The last pinion of a micro servo's gear train turns the output gear, and carries the wheel that drives it. It spins freely on a fixed pin. Heights are from the top of the gear below it on that pin.

- Pin: hardened, 1.2 mm m6.
- The cover limits it at 5.6 mm.
- Its wheel, 1.3 mm thick, sits from 0.15 to 1.45 mm. The wheel's bore is 2.05 mm, with eight slots 0.58 mm wide reaching 2.5 mm across.
- Output gear: 32 teeth, module 0.3, 20 degrees, shifted inward by 0.5 module, 6 mm away, from 1.75 to 4.25 mm.
- At stall it passes 0.0725 N m, which is 60 N at the teeth. Top speed is 333 rpm.
- Greased for life.
- The shop has no reamer under 2 mm and makes 30,000 of these a year.

Sixty newtons on module 0.3 teeth calls for hardened steel, here 42CrMo4. The 6 mm centres leave eight teeth. They are shifted outward by 0.5 module against undercut and cut back to 3.2 mm across to keep a land.

One hobbing pass along the whole piece makes both the gear and the drive for its wheel. Over the 1.3 mm that the wheel takes up, the blank is turned down to 2.52 mm, so the shortened teeth become a spline for the slotted bore. At 0.0725 N m they press on the slots with about 27 MPa. The full teeth above form the shoulder that the wheel is pressed against. They are 2.9 mm long and overlap the output gear at both ends.

Plain sleeves of 1.94 mm, just under the tooth roots, bring the piece to a length of 5.45 mm. They set the end play at 0.15 mm and lengthen the bearing on the pin. The 1.23 mm bore is sized with a round broach, and leaves 0.36 mm of steel under the roots.

The part in CadQuery (millimetres):

```python
"""Third pinion. Its foot is at z = 0, 0.05 mm above the top of the gear below it. Names in _Z are heights from the servo's underside."""

import math
import cadquery as cq

MODULE = 0.3
PINION_TEETH = 8
PRESSURE_ANGLE = 20
SHIFT = 0.5  # outward on pinions, against undercut; inward on wheels
BACKLASH = 0.01  # off each gear's teeth
PINION_TIP_D = 3.2  # shortened, to leave a land
GEAR_PLAY = 0.03
PIN_D = 1.2
PIN_BORE, SPINDLE_BORE = PIN_D + GEAR_PLAY, 1.36  # sized with a round broach, as no reamer is so small
END_PLAY, TOP_PLAY = 0.05, 0.1  # under each pinion, and over each stack of them
SEAT_D = 2.5  # the pinion's teeth are turned down to this, and are the spline that carries its wheel
SEAT_PRESS = 0.02  # on the tips of that spline; light, so that the bore keeps its size
NOSE_D = MODULE * (PINION_TEETH - 2 * (1.25 - SHIFT)) - 0.01  # the pinion's sleeves, just under its teeth's roots
GEAR_CHAMFER = 0.1
BASE_H = 4.0
CASE_H = 13.8
DECK_SINK = 0.5
DECK_TOP = CASE_H - DECK_SINK
BEARING_H = 7.2
CASE_Z = BASE_H
COVER_Z = CASE_Z + CASE_H
DECK_Z = CASE_Z + DECK_TOP
BEARING_Z = COVER_Z + BEARING_H
OUTPUT_Z = 21.15
THIRD_FOOT_Z = 19.45
CUP_FLOOR_Z = 18.1
WHEEL_Z = {1: 17.45, 2: 18.5, 3: 19.55}
WHEEL_W = {1: 0.8, 2: 0.8, 3: 1.3}
PINION_W = {1: 1.1, 2: 1.65, 3: 2.9}
PINION_FOOT_Z = {1: DECK_Z + END_PLAY, 2: CUP_FLOOR_Z + END_PLAY, 3: THIRD_FOOT_Z}
PINION_TOP_Z = {1: THIRD_FOOT_Z - END_PLAY, 2: OUTPUT_Z - TOP_PLAY, 3: BEARING_Z - TOP_PLAY}
BORES = {1: PIN_BORE, 2: SPINDLE_BORE, 3: PIN_BORE}  # greased


def polar(radius, angle):
    return radius * math.cos(angle), radius * math.sin(angle)


def gear(teeth, shift, tip_d, height):
    """Involute teeth, the first one centred on +X."""
    alpha = math.radians(PRESSURE_ANGLE)
    pitch_r, tip_r = MODULE * teeth / 2, tip_d / 2
    base_r, root_r = pitch_r * math.cos(alpha), pitch_r - MODULE * (1.25 - shift)
    thickness = MODULE * (math.pi / 2 + 2 * shift * math.tan(alpha)) - BACKLASH

    def half_angle(r):
        roll = math.acos(min(base_r / r, 1))
        return thickness / (2 * pitch_r) + math.tan(alpha) - alpha - math.tan(roll) + roll

    start_r = max(base_r, root_r + 0.2 * MODULE)
    flank = [polar(r, half_angle(r)) for r in (start_r, (start_r + tip_r) / 2, tip_r)]
    other = [(x, -y) for x, y in flank]
    foot = polar(root_r - MODULE / 2, half_angle(start_r))
    tooth = (
        cq.Workplane("XY")
        .moveTo(*flank[0])
        .threePointArc(flank[1], flank[2])
        .threePointArc((tip_r, 0), other[2])
        .threePointArc(other[1], other[0])
        .lineTo(foot[0], -foot[1])
        .lineTo(*foot)
        .close()
        .extrude(height)
    )
    body = cq.Workplane("XY").circle(root_r).extrude(height)
    for i in range(teeth):
        body = body.union(tooth.rotate((0, 0, 0), (0, 0, 1), i * 360 / teeth))
    return body


def turned(points):
    """The solid of a half section, given as (radius, height)."""
    return cq.Workplane("XZ").polyline(points).close().revolve(360, (0, 0, 0), (0, 1, 0))


def pinion_profile(number):
    """The turned blank of a pinion as (radius, height), from its foot to its top."""
    seat, top = WHEEL_Z[number] - PINION_FOOT_Z[number], PINION_TOP_Z[number] - PINION_FOOT_Z[number]
    shoulder = seat + WHEEL_W[number]
    end = shoulder + PINION_W[number]
    nose_r, seat_r, tip_r = NOSE_D / 2, (SEAT_D + SEAT_PRESS) / 2, PINION_TIP_D / 2
    return [(nose_r, 0), (nose_r, seat), (seat_r - GEAR_CHAMFER, seat), (seat_r, seat + GEAR_CHAMFER), (seat_r, shoulder), (tip_r, shoulder),
            (tip_r, end - GEAR_CHAMFER), (tip_r - GEAR_CHAMFER, end), (nose_r, end), (nose_r, top)]


number = 3

profile = pinion_profile(number)
top = profile[-1][1]
result = (
    turned([(0, 0), *profile, (0, top)])
    .intersect(gear(PINION_TEETH, SHIFT, PINION_TIP_D + 0.04, top))
    .cut(cq.Workplane("XY").circle(BORES[number] / 2).extrude(top))
)
```
